Design the back half of a box fan's housing. It continues the air duct, and a hand lifts the fan (2.6 kg at most) by it. It lies near mains wiring. Datum: fan axis at the seam, x right as seen from the front, y up, z rearward.

- Front half: 370 wide, bottom at y −174, sides to y 194.5, arched top to y 225, corners R9. Its 2 mm wall has an inner rebate 2.7 deep that leaves 0.85 outside. Its duct ends at radius 162.4.
- Its bosses for 3.9 × 13 screws end at z −12, at (±90, 165), (±162, 170) and (±162, −152).
- Guard: seats at z 53, with 3.9 mm screws reaching 11 deep at (±124, ±124).
- Feet: at x ±140, entering from the seam, necks 20 wide and 44 long.
- Cord: 6.2 mm, at (164, −124).
- Wire cover: its tip, 14.5 × 1.6, lies behind the seam at the duct's top and must be held.
- Controls: above the duct, the timer's live tags and their wires reach back to about z 20.

We need 100,000 a year.

Mains wiring inside calls for flame-retardant PP. It is injection moulded as a tray with 2 mm walls, and every opening lies along the axis, so the mould needs no slides.

A 0.85 mm lip, 2.5 mm high, enters the front half's rebate with 0.3 mm of play and locates the two halves. The screws are only 13 mm long and their bosses lie far forward. So six wells, 9 mm across at the bottom, carry the screw heads down to them.

For lifting, a recess 104 × 26 mm and 28 mm deep takes the fingers above the duct. The slots for the feet are open at the seam, so the feet slide in and the front half shuts them in. A notch in the duct's edge traps the wire cover's tip. The cord passes a 7 mm bush, flared outside so that no sharp edge bends it.

CAD program (CadQuery, mm):

```python
"""Rear cabinet.

Here z points forward, from the front half's face: the seam is at z = -32 and the back at z = -85.
The brief's z is -32 minus this z; x and y are the same.
"""

from math import radians, tan
import cadquery as cq

WALL = 2
DRAFT = 1
RIB_DRAFT = 0.6
PLAY = 0.2
SLOPE, RIB_SLOPE = tan(radians(DRAFT)), tan(radians(RIB_DRAFT))
LARGE = dict(length=13, pilot=3.1, clear=4.4, boss=8)
WIDTH, BOTTOM, TOP, SHOULDER, CORNER_R, EDGE_R = 370, -174, 225, 194.5, 9, 3
DUCT_R = 163
SEAM, BACK, LAP, LAP_PLAY = -32, -85, 2.5, 0.3
THROAT = DUCT_R + SEAM * SLOPE
BOSS_TOP, WELL_D, CORNER_X, CORNER_Y, UPPER_SCREW = -20, 9, 162, (-152, 170), (90, 165)
CABINET_SCREWS = [(side * x, y) for side in (-1, 1) for x, y in [UPPER_SCREW, *[(CORNER_X, y) for y in CORNER_Y]]]
GRIP_SIZE, GRIP_R, GRIP_Y, GRIP_FLOOR = (104, 26), 10, 192, -57  # carrying recess
CORD_D, CORD_HOLE, BUSH_L, BUSH_FLARE = 6.2, (164, -124), 3, 1.5
CHANNEL_W = 14.5
ARM_WALL = 1.6
COVER_T = 1.6
GRILLE_SCREWS = [(x, y) for x in (-124, 124) for y in (-124, 124)]
FOOT_X = 140
RAIL_L = 44
NECK_W = 20


def heading(root, tip, center=(0, 0)):
    """The workplane of a feature that stands at z = root and points to z = tip."""
    side = 1 if tip > root else -1
    return cq.Workplane(cq.Plane((*center, root), (side, 0, 0), (0, 0, side)))


def post(points, d, root, tip, slope=RIB_SLOPE):
    """Drafted bosses or wells along z, d across at their tips."""
    length = abs(tip - root)
    cone = cq.Solid.makeCone(
        d / 2 + length * slope, d / 2, length, cq.Vector(0, 0, root), cq.Vector(0, 0, 1 if tip > root else -1)
    )
    return cq.Workplane("XY").pushPoints(points).eachpoint(lambda place: cone.moved(place))


def cored(points, d, mouth, floor):
    """Drafted holes along z, d across at their mouths."""
    return post(points, d - 2 * abs(floor - mouth) * RIB_SLOPE, mouth, floor)


def block(size, root, tip, center=(0, 0), corner=0, taper=RIB_DRAFT):
    """A drafted rib or pocket along z, of that size at its root."""
    shape = cq.Sketch().rect(*size)
    if corner:
        shape = shape.vertices().fillet(corner).reset()
    return heading(root, tip, center).placeSketch(shape).extrude(abs(tip - root), taper=taper)


def outline(inset=0):
    """The cabinet's outline at the seam."""
    half = WIDTH / 2
    wire = (
        cq.Workplane("XY")
        .moveTo(-half, SHOULDER)
        .lineTo(-half, BOTTOM)
        .lineTo(half, BOTTOM)
        .lineTo(half, SHOULDER)
        .threePointArc((0, TOP), (-half, SHOULDER))
        .close()
        .val()
    )
    wire = wire.fillet2D(CORNER_R, wire.Vertices())
    return wire.offset2D(-inset)[0] if inset else wire


def tray(inset=0):
    """The cabinet's body from the seam to its back."""
    return (
        heading(SEAM, BACK)
        .placeSketch(cq.Sketch().face(outline(inset)))
        .extrude(SEAM - BACK - inset, taper=DRAFT)
        .faces("<Z")
        .edges()
        .fillet(EDGE_R - inset)
    )


def cover_notch():
    """The notch in the rear duct that holds the wire cover's tip down"""
    return block((CHANNEL_W + 2 * PLAY, 4 * WALL), SEAM, SEAM - COVER_T, (0, DUCT_R), taper=3)


floor = BACK + WALL
lip = (
    cq.Workplane("XY", origin=(0, 0, SEAM))
    .placeSketch(cq.Sketch().face(outline((WALL + LAP_PLAY) / 2)).face(outline(WALL), mode="s"))
    .extrude(LAP)
)
cabinet = tray().cut(tray(WALL)).union(lip)

# Duct
cabinet = (
    cabinet.union(post([(0, 0)], 2 * (THROAT + WALL), BACK, SEAM, SLOPE))
    .cut(post([(0, 0)], 2 * THROAT, BACK, SEAM, SLOPE))
    .cut(cover_notch())
)

# Carrying recess
grip_wall = [size + 2 * WALL for size in GRIP_SIZE]
cabinet = cabinet.union(
    block(grip_wall, BACK, GRIP_FLOOR + WALL, (0, GRIP_Y), GRIP_R + WALL, 2 * DRAFT)
).cut(block(GRIP_SIZE, BACK, GRIP_FLOOR, (0, GRIP_Y), GRIP_R, 2 * DRAFT))

screw_holes = (
    cq.Workplane("XY", origin=(0, 0, BOSS_TOP - WALL))
    .pushPoints(CABINET_SCREWS)
    .circle(LARGE["clear"] / 2)
    .extrude(WALL)
)
cabinet = (
    cabinet.union(post(CABINET_SCREWS, WELL_D + 2 * ARM_WALL, floor, BOSS_TOP, SLOPE))
    .cut(post(CABINET_SCREWS, WELL_D, BACK, BOSS_TOP - WALL, SLOPE))
    .cut(screw_holes)
)
cabinet = cabinet.union(post(GRILLE_SCREWS, LARGE["boss"], floor, floor + LARGE["length"] - 1)).cut(
    cored(GRILLE_SCREWS, LARGE["pilot"], BACK, BACK + LARGE["length"] - 1)
)

# Flared cord bush
cabinet = (
    cabinet.union(post([CORD_HOLE], CORD_D + 5, floor, floor + BUSH_L))
    .cut(post([CORD_HOLE], CORD_D + 0.8, floor + BUSH_L, BACK + BUSH_FLARE))
    .cut(post([CORD_HOLE], CORD_D + 0.8, BACK, BACK + BUSH_FLARE, slope=1))
)

# Slots for the feet
for x in (-FOOT_X, FOOT_X):
    cabinet = cabinet.cut(
        block((NECK_W + 2 * PLAY + 1, 4 * WALL), SEAM + LAP, SEAM - RAIL_L - 2 * PLAY, (x, BOTTOM + WALL))
    )

result = cabinet
```
